Each channel of a twelve-channel air-displacement pipette needs a body that holds a disposable tip below and guides a piston above. All twelve are alike, and every second one is turned by 180°. Heights count from the tip end.

- Tip: fits a cone 6.8 mm across at the end, widening 0.07 mm per mm, and seats 9 mm deep. A 5.5 × 1 mm O-ring at 5.5 mm seals it.
- Ejector: slots 7.9 mm wide slide over the lowest 20 mm. From there up to the frame, a strip with slots 7.7 mm wide keeps the cones in line.
- Frame: a shelf from 22.5 to 25.5 mm with slots 6.2 mm wide, 9 mm apart, open to the front or back. The body must sit there without vertical play.
- Piston: 9.8 mm across, with a lip seal for a 10 mm bore. Its axis is 5.5 mm from the cone's, toward the slot's open side. Its lower end travels from 28 to 47 mm, its guiding land up to 52 mm.
- Room round the piston's axis: 12.7 mm across, up to 55.5 mm. Round the cone's axis: 7.8 mm across, from the shelf up to 27.7 mm.
- Load: 20 N upward on the cone.
- Sample vapour, ethanol, steam at 121 °C.
- 72,000 a year.

At 72,000 a year this is an injection moulding. PVDF withstands steam and ethanol, and without filler it gives the lip seal a smooth bore.

The barrel stands 5.5 mm off the cone's axis. Turned alternately, the barrels interleave while the cones stay in one row at 9 mm. In line, a 10 mm bore would not fit that pitch at all. The barrel is 12.5 mm outside, which leaves a 1.25 mm wall. Its bore has no draft, so the seal is squeezed alike over the whole stroke, and a flared mouth leads the lip in.

A 6 mm waist drops into the frame's slot. It is 2.92 mm high on a 3 mm shelf, so it pinches by 0.08 mm and cannot float when the piston reverses.

Air passes through a tapering 3.5 mm hole up the cone and a 1.8 mm port in the barrel's floor. The O-ring's groove is turned after moulding, so no seam crosses the seal. If all 20 N passed the groove, the stress would be 20 / (π/4 × (5.5² − 3.4²)) = 1.4 MPa.

The model, in build123d:

```python
"""Cylinder. A tip cone under an offset barrel: turned about, neighbours interleave and their cones form one row. Its waist pinches the frame's shelf."""

from build123d import *

DRAFT = 0.6
PRESS = 0.08
CONE_D, CONE_TAPER, SHANK_D = 6.8, 0.07, 7.6  # tip cone 1000
ORING_Z = 5.5
ORING_BORE = 5.5
GLAND = 1.3
BORE, BARREL_D, OFFSET, WAIST_D = 10, 12.5, 5.5, 6
SHELF_Z, BARREL_Z, BORE_Z, BARREL_TOP = 22.5, 25.5, 27.5, 54.5
CUT = Mode.SUBTRACT


def turned(profile, mode=Mode.ADD):
    """A profile of (radius, z) revolved about Z."""
    with BuildSketch(Plane.XZ) as section:
        Polygon(*profile, align=None)
    revolve(section.sketch, Axis.Z, mode=mode)


def posts(places, d, start, end, mode=Mode.ADD, taper=DRAFT, plane=Plane.XY):
    """Round posts or holes, d across at start, that narrow toward end."""
    with BuildSketch(plane.offset(start)) as section:
        with Locations(*places):
            Circle(d / 2)
    extrude(section.sketch, end - start, taper=taper, mode=mode)


MIDDLE = [(0, 0)]
grooved = True

radius = lambda z: (CONE_D + CONE_TAPER * z) / 2
low, high, shank = ORING_Z - GLAND / 2, ORING_Z + GLAND / 2, SHANK_D / 2
under, over = SHELF_Z + PRESS / 2, BARREL_Z - PRESS / 2
with BuildPart() as cylinder:
    turned([(0, 0), (CONE_D / 2 - 0.2, 0), (radius(0.2), 0.2), (shank, (SHANK_D - CONE_D) / CONE_TAPER), (shank, under), (WAIST_D / 2, under),
            (WAIST_D / 2, over), (shank, over), (shank, BORE_Z), (0, BORE_Z)])
    posts([(0, OFFSET)], BARREL_D, over, BARREL_TOP, taper=0)
    posts([(0, OFFSET)], BORE, BARREL_TOP, BORE_Z, CUT, taper=0)
    posts([(0, OFFSET)], BORE + 0.7, BARREL_TOP, BARREL_TOP - 1.2, CUT, taper=20)  # lead-in for the seal
    posts(MIDDLE, 3.5, 0, BARREL_Z, CUT)  # air passage
    posts([(0, OFFSET - BORE / 2 + 1)], 1.8, BORE_Z, BARREL_Z, CUT)
    if grooved:
        turned([(ORING_BORE / 2, low), (shank, low), (shank, high), (ORING_BORE / 2, high)], CUT)

result = cylinder.part
```
